A support is needed between the nose of a test rover and a block on its front beam above, to carry 113 N if the nose grounds on a stone. The nose's top is 2 mm sheet with two 4.5 mm holes, 7 mm each side of the centre line; the block's underside is 103 mm above that sheet and has one 5.5 mm hole on the centre line, directly above the middle of the lower pair. The nose ends 8 mm ahead of the holes and a step rises 26 mm behind them, cable plugs leave 60 mm free across, and two supports are made a year.

The load is small: 113 N on 12 x 26 mm is 0.4 MPa. What sets the section is room for the threads, so a length of 30 x 12 mm flat bar in 6061, milled to 26 mm wide, sawn to 103 mm and tapped at both ends, is enough.

The 12 mm thickness leaves 3.5 mm beside the M5 thread in the top and stays inside the 8 mm ahead of the holes. The 26 mm width leaves 4 mm outside the two M4 threads in the foot. The threads are 11 mm deep above and 10 mm below, so screws can reach 8 mm into the post without touching the bottom. The two screws in the foot also stop the post from turning.

CAD program (build123d, mm):

```python
"""Post."""

from build123d import *

Z = Vector(0, 0, 1)
SIDES = (1, -1)  # left, right
BELOW, ABOVE = (Align.CENTER, Align.CENTER, Align.MAX), (Align.CENTER, Align.CENTER, Align.MIN)
PITCH = {2: 0.4, 2.5: 0.45, 3: 0.5, 4: 0.7, 5: 0.8, 6: 1.0, 8: 1.25}
ANCHOR_Z = 330
ANCHOR_T = 12
POST_T = 12
POST_W = 26
POST_SCREW_Y = 7
STEP_Z = 215


def place(at, z=Z, x=None):
    return Plane(origin=at, z_dir=z, x_dir=x).location


def drill(points, out, d, depth):
    """Holes that open toward out."""
    with Locations(*[place(p, out) for p in points]):
        Cylinder(d / 2, depth, align=BELOW, mode=Mode.SUBTRACT)


def tap(points, out, d, depth):
    """Blind threads, drilled two pitches deeper."""
    drill(points, out, d, depth)
    drill(points, out, d - PITCH[d], depth + 2 * PITCH[d])


POST_H = ANCHOR_Z - ANCHOR_T - STEP_Z

with BuildPart() as part:
    Box(POST_T, POST_W, POST_H, align=ABOVE)
    tap([(0, 0, POST_H)], Z, 5, 11)
    tap([(0, s * POST_SCREW_Y, 0) for s in SIDES], -Z, 4, 10)

result = part.part
```
